This part keeps a corner block in a puzzle cube. It is fixed to the block's stalk and hooks under three edge blocks. Heights run along the corner's diagonal from the cube's middle.

1. The edges' shoulders are a sphere of 19.6 mm radius about the middle. They cover the zone from 4.7 to 9.2 mm off each of the cube's three mid-planes, and the foot slides under them.
2. The stalk is 4.8 mm round with three flats 2.1 mm from its axis, and ends at 17.4 mm. The joint is permanent.
3. A removable magnet plug sits below, with its shoulder at 16.8 mm. It has three springy lugs, 1.4 mm wide, with undersides at 15.9 mm and ends 6.2 mm from the axis. Pips 0.4 mm high stand under them at 5.5 mm. A 60° twist must lock it.
4. Nothing may come within 12.5 mm of the middle.
5. A pull of 50 N acts outward on the stalk.

Annual quantity: 1.6 million.

Sliding under three spherical shoulders calls for a dome. It has 19.4 mm radius, which leaves 0.2 mm play, and is 1.2 mm thick. Its sides stand 5.1 mm from the mid-planes, so it reaches 9.2 − 5.1 = 4.1 mm under each edge before rounding. Corners of 2 mm radius and a 0.5 mm lead-in help it into the next track.

A boss 7.2 mm across takes the stalk. Its hole is full size down to 18.4 mm and 0.2 mm a side tighter below. The last 1 mm of the stalk melts into that step under ultrasound. The weld covers about 14.8 × 1 mm, so 50 N gives 3.4 MPa.

Three hooks 2.6 mm wide carry the plug's lugs and have dimples for the pips. Windows through the dome above them let the mould form the hooks without slides. The foot is ABS, to weld with the stalk; the dome's strength is to be tested.

The model, in CadQuery:

```python
"""Corner foot."""

import cadquery as cq

SIZE = 56
PLAY = 0.2  # between pieces that slide
FOOT = 19.4
FOOT_T = 1.2
FOOT_R = 2
LEAD_IN = 0.5
STEM = 4.7  # radius of a centre's stem, and half the width of an edge's foot
TOE = STEM + 2 * PLAY
STALK_D = 4.8
STALK_FLAT = 2.1
STALK_END = 16.8
LUG_W, LUG_T, PIP_AT, PIP_H, HOOK_W, HOOK_T = 1.4, 0.7, 5.5, 0.4, 2.6, 1.1
LUG_AT, HOOK_L = STALK_END - PLAY - LUG_T, LUG_W + 2 * PLAY
HOOK_AT = LUG_AT - PLAY / 2
STALK_SINK = 0.6  # the stalk ends inside the foot, which leaves room for its gate's vestige and the weld's flash
STALK_TIP = STALK_END + STALK_SINK
SHEAR, SHEAR_L = 0.2, 1
DIAGONAL = cq.Plane((0, 0, 0), (-1, -1, 2), (1, 1, 1))  # a corner lies between +x, +y and +z


def sole(low, height):
    """Block from which a foot is hollowed, with a lead-in round the face that runs on the track."""
    return (
        cq.Workplane("XY", origin=(TOE, TOE, low))
        .box(SIZE, SIZE, height, centered=False)
        .edges()
        .fillet(FOOT_R)
        .intersect(cq.Workplane("XY").sphere(FOOT))
        .faces(">(1,1,1)")
        .edges()
        .fillet(LEAD_IN)
    )


def stalk(low, height, inset=0):
    """Round, with three flats that key the foot."""
    plane = cq.Workplane("XY", origin=(0, 0, low))
    flats = plane.polygon(3, 4 * (STALK_FLAT - inset)).extrude(height)  # a triangle's corners lie twice as far out as its flats
    return plane.circle(STALK_D / 2 - inset).extrude(height).intersect(flats)


def pips():
    """Cones under the rod's lugs, which click into the foot's hooks."""
    cone = cq.Solid.makeCone(LUG_W / 2 - PIP_H, LUG_W / 2, PIP_H)
    return (
        cq.Workplane("XY", origin=(0, 0, LUG_AT - PIP_H))
        .polarArray(PIP_AT, 0, 360, 3)
        .eachpoint(lambda loc: cone.moved(loc), True)
    )


def foot_windows():
    """Rooms for the ends of the rod's lugs, open through the dome."""
    return (
        cq.Workplane("XY", origin=(0, 0, HOOK_AT))
        .polarArray(PIP_AT, 0, 360, 3)
        .rect(HOOK_L, HOOK_W)
        .extrude(FOOT - HOOK_AT)
        .union(pips())
    )


def foot_socket():
    """Mouth of the foot's hole, which guides the stalk down to the shear step."""
    return stalk(STALK_TIP + SHEAR_L, FOOT)


boss = cq.Workplane("XY", origin=(0, 0, STALK_END)).circle(STALK_D / 2 + FOOT_T).extrude(FOOT)
hooks = (
    cq.Workplane("XY", origin=(0, 0, HOOK_AT - HOOK_T))
    .polarArray(PIP_AT + HOOK_T / 2, 0, 360, 3)
    .rect(HOOK_L + HOOK_T, HOOK_W)
    .extrude(FOOT)
)
hollow = (
    cq.Workplane("XY")
    .sphere(FOOT - FOOT_T)
    .rotate((0, 0, 0), (0, 1, 0), 90)
    .cut(boss)
    .cut(hooks)
)
foot = (
    cq.Workplane(obj=DIAGONAL.toLocalCoords(sole(TOE, SIZE).val()))
    .cut(hollow)
    .cut(foot_windows())
    .cut(foot_socket())
    .cut(stalk(0, SIZE, SHEAR))  # shear step
)

result = foot
```
